- Holds a control board and a stop switch in a soft belt pouch, so that neither hangs on the cloth.
- Datum: centre of the foam frame that the part rests on; x across, y up, z outwards.
- Pouch inside: 115 x 162 mm, corners 13.5 mm. The lid's inner face is at z = 66 and lifts off over the button.
- Foam frame: 110 x 157 mm outside, 3 mm thick, open inside a 12 mm rim. It is faced with loop, and hook tape on the part's back holds the part to it.
- Board: 84 x 90 mm, on 10 mm M3 pillars, 72 x 78 mm apart, centred at y = 15.
- Stop switch: 16 mm bush at y = -52, facing out through the lid. Its anti-turn key is 1.7 mm wide and reaches 9.5 mm from the axis. Contacts hang 34 mm behind it.
- Push on the button: 150 N inwards.
- Cable bundle, up to 10.6 mm: enters at the side x = -59, y = -56, z = 39.5. A tie 4.8 x 1.3 mm must hold it against a 50 N tug.
- 20 a year.

The button's push must reach the foam without leaning on the lid. One 1.9 mm aluminium sheet is cut by laser and folded twice: a base for the board, an upright along the pouch's bottom side, and a 45 mm lip just under the lid for the switch.

The button sits 28 mm from the upright. There 150 x 28 = 4,200 N mm acts on a section 84 mm wide, which gives 83 N/mm² against a yield of about 190. The lip gives some 2.5 mm under the full push.

The switch hole is 16.2 mm, with a 2 mm notch for the key, so the body can't turn when its nut is tightened. The board's four holes are 3.4 mm, for M3 screws from behind.

A lug 11 mm wide is folded up beside the cable entry, with two slots for the tie. It stands edge-on to the tug.

The model, in build123d:

```python
"""Chassis: the carrier of pouch 3. The sizes for valves, pump, tank and battery belong to the carriers of pouches 0 to 2.
The origin lies on the base's outer face, 1.9 mm out from the brief's datum. Here x runs down the pouch, y toward the brief's -x, and z inwards."""

import math
from build123d import *

FINGERS = {"Index": (85, 44, 37), "Middle": (88, 48, 38), "Ring": (86, 45, 33), "Little": (81, 40, 32)}  # only their number counts here, for the switches on the valve carrier
DIGITS = [*FINGERS, "Thumb"]
POUCH_W = 118
POUCH_H = 165
POUCH_D = 72
POUCH_R = 15
NYLON = 1.5
FOAM = 3
PLATE = 1.9
PLATE_PLAY = 2.5
DECK = NYLON + FOAM + PLATE
GROMMET_AT = (-56, 44)
GROMMETS = [(k, side) for k in range(4) for side in (-1, 1)][:-1]  # pouch and side
LUG_W, LUG_HEAD, WING_TOP, WING_R = 11, 6, 68, 6  # behind each grommet a lug is folded up from the carrier's wing
TIE_W = 4.8
TIE_T = 1.3
TIE_BORE = 10.6
BATTERY = (47, 139, 37)
STRAP_W = 20
BATTERY_STRAPS = (-30, 40)
TANK = (56, 98, 50)
TANK_AT = (15, 9)
TANK_STRAPS = (-15, 35)
PUMP_AT = (-33, -2)
PUMP_SCREWS = (-11, 11)
MANIFOLD_AT = (10, 5)
ROW_PITCH = 21
CLINCH_HOLE = 5.4
MANIFOLD_SCREWS = [(x, y * ROW_PITCH) for x in (-9, 9) for y in (-1.5, 1.5)]
BRACKET_W, SWITCH_FLANGE, CHASSIS_FRONT = 84, 44, 45
BOARD_Y = 15
BOARD_HOLES = [(x, y) for x in (-36, 36) for y in (-39, 39)]
TOGGLE_HOLE, TOGGLE_Z, TOGGLE_PITCH = 6.2, 42, 14
TOGGLES = [(k - len(DIGITS) / 2) * TOGGLE_PITCH for k in range(len(DIGITS) + 1)]  # one for each digit, then the main switch
STOP_HOLE = 16.2
STOP_Y = -52
STOP_KEY, STOP_KEY_TO, STOP_KEY_PLAY = 1.7, 9.5, 0.15  # the key under its collar, which stands in a notch of the hole
M3_CLEAR = 3.4
SLOT_R = 0.4


def straight(length):
    return (length, 0)


def bend(radius, turn):
    return (radius * math.radians(abs(turn)), turn)


def radius_of(length, turn):
    return length / math.radians(turn)


def advance(length, turn):
    if not turn:
        return Pos(length, 0, 0)
    r = radius_of(length, turn)
    return Pos(0, 0, -r) * Rot(0, turn, 0) * Pos(0, 0, r)


def marks(path):
    return [sum(step[0] for step in path[:k]) for k in range(len(path) + 1)]


def span(path, start, end):
    """The steps between two lengths; a path runs straight on past its ends."""
    at = marks(path)
    cuts = [straight(min(end, 0) - start)]
    for (length, turn), a, b in zip(path, at, at[1:]):
        part = min(end, b) - max(start, a)
        cuts.append((part, turn * part / length))
    cuts.append(straight(end - max(start, at[-1])))
    steps = []
    for step in (c for c in cuts if c[0] > 1e-6):
        steps.append(straight(steps.pop()[0] + step[0]) if steps and not step[1] and not steps[-1][1] else step)
    return steps


def station(path, length):
    place = Pos(min(length, 0), 0, 0)
    for step in span(path, 0, length):
        place = place * advance(*step)
    return place


def swept(section, path, start=0, end=None, origin=None):
    """The section carried along the path, in the coordinates of the station at origin (the end, if left out)."""
    end = marks(path)[-1] if end is None else end
    place = station(path, end if origin is None else origin).inverse() * station(path, start)
    with BuildPart() as part:
        for length, turn in span(path, start, end):
            face = place * Plane.YZ.location * section
            if turn:
                axis = (place * Pos(0, 0, -radius_of(length, turn))).y_axis
                revolve(face, axis if turn > 0 else -axis, abs(turn))
            else:
                extrude(face, length, dir=place.x_axis.direction)
            place = place * advance(length, turn)
    return part.part


def slab(width, low, high):
    with BuildSketch() as section:
        with Locations((0, (low + high) / 2)):
            Rectangle(width, high - low)
    return section.sketch


def cut_out(size):
    """A round hole by its diameter, or a slot by its length and width."""
    with BuildSketch() as section:
        if isinstance(size, tuple):
            RectangleRounded(*size, SLOT_R)
        else:
            Circle(size / 2)
    return section.sketch


INSIDE = (POUCH_H - 2 * NYLON, POUCH_W - 2 * NYLON, POUCH_R - NYLON)
CARRIER = (INSIDE[1] - 2 * PLATE_PLAY, INSIDE[0] - 2 * PLATE_PLAY, INSIDE[2] - PLATE_PLAY)
TO_FOLD, TO_EDGE = INSIDE[0] / 2 - 2 * PLATE, CARRIER[1] / 2  # from the middle of a carrier
VALVE_PATH = [straight(SWITCH_FLANGE), bend(PLATE, 90), straight(TO_FOLD + TO_EDGE)]
VALVE_MIDDLE = marks(VALVE_PATH)[2] + TO_FOLD
VALVE_HOLES = [
    *[(SWITCH_FLANGE - (TOGGLE_Z - DECK - PLATE), x, TOGGLE_HOLE) for x in TOGGLES],
    *[(VALVE_MIDDLE - MANIFOLD_AT[1] - y, -MANIFOLD_AT[0] - x, CLINCH_HOLE) for x, y in MANIFOLD_SCREWS],
]
CHASSIS_PATH = [straight(TO_EDGE + TO_FOLD), bend(PLATE, 90), straight(POUCH_D - NYLON - DECK - 3 * PLATE), bend(PLATE, 90), straight(CHASSIS_FRONT)]
STOP_ALONG = marks(CHASSIS_PATH)[4] + STOP_Y + TO_FOLD
CHASSIS_HOLES = [
    *[(TO_EDGE - BOARD_Y - y, x, M3_CLEAR) for x, y in BOARD_HOLES],
    (STOP_ALONG, 0, STOP_HOLE),
    (STOP_ALONG + STOP_KEY_TO / 2, 0, (STOP_KEY_TO + 2 * STOP_KEY_PLAY, STOP_KEY + 2 * STOP_KEY_PLAY)),
]
DECK_PATH, STRAP_SLOT = [straight(CARRIER[1])], (STRAP_W + 1, 5)
PUMP_HOLES = [
    *[(TO_EDGE - PUMP_AT[1] - y, -PUMP_AT[0], M3_CLEAR) for y in PUMP_SCREWS],
    *[(TO_EDGE - y, side * (TANK[0] / 2 + 0.5) - TANK_AT[0], STRAP_SLOT) for side in (-1, 1) for y in TANK_STRAPS],
]
BATTERY_HOLES = [(TO_EDGE - y, side * (BATTERY[0] / 2 + 0.5), STRAP_SLOT) for side in (-1, 1) for y in BATTERY_STRAPS]
CARRIERS = [(VALVE_PATH, VALVE_HOLES, VALVE_MIDDLE), (DECK_PATH, PUMP_HOLES, TO_EDGE), (DECK_PATH, BATTERY_HOLES, TO_EDGE), (CHASSIS_PATH, CHASSIS_HOLES, TO_EDGE)]
LUG_X, LUG_AT = (CARRIER[0] - LUG_W) / 2, TIE_BORE / 2 - GROMMET_AT[0] - PLATE  # across and along a carrier, to where the lug's fold begins
RELIEF = (CARRIER[0] - BRACKET_W) / 2 - LUG_W
LUG_PATH = [bend(PLATE, 90), straight(GROMMET_AT[1] - DECK - PLATE + TIE_BORE / 2 + LUG_HEAD)]
LUG_SLOTS = [(marks(LUG_PATH)[-1] - LUG_HEAD - TIE_BORE / 2 + side * (TIE_BORE + TIE_T) / 2, 0, (TIE_T + 1, TIE_W + 1)) for side in (-1, 1)]


def pierced(width, thick, path, holes, origin, wing=None):
    """A band with holes, each (length along it, across, size); a wing widens it about its origin."""
    home = station(path, origin).inverse()
    with BuildPart() as band:
        add(swept(slab(width, 0, thick), path, origin=origin))
        if wing:
            extrude(wing, thick)
        for along, across, size in holes:
            extrude(home * station(path, along) * Pos(0, across, 0) * cut_out(size), 1.5 * thick, both=True, mode=Mode.SUBTRACT)
    return band.part


def wings():
    """They widen a carrier onto the sides of its foam frame, with a relief beside each lug's fold."""
    with BuildSketch() as section:
        with Locations((LUG_AT, 0)):
            Rectangle(LUG_AT + WING_TOP, CARRIER[0], align=(Align.MAX, Align.CENTER))
        fillet(section.vertices().group_by(Axis.X)[0], WING_R)
        with Locations(*[(LUG_AT, side * (BRACKET_W + RELIEF) / 2) for side in (-1, 1)]):
            SlotOverall(2 * RELIEF, RELIEF, mode=Mode.SUBTRACT)
    return section.sketch


def lugs_of(pouch):
    """Where they lie across the carrier."""
    return [-side * LUG_X for k, side in GROMMETS if k == pouch]


pouch = 3

with BuildPart() as part:
    add(pierced(BRACKET_W, PLATE, *CARRIERS[pouch], wings()))
    for across in lugs_of(pouch):
        add(Pos(LUG_AT, across) * pierced(LUG_W, PLATE, LUG_PATH, LUG_SLOTS, 0))

result = part.part
```
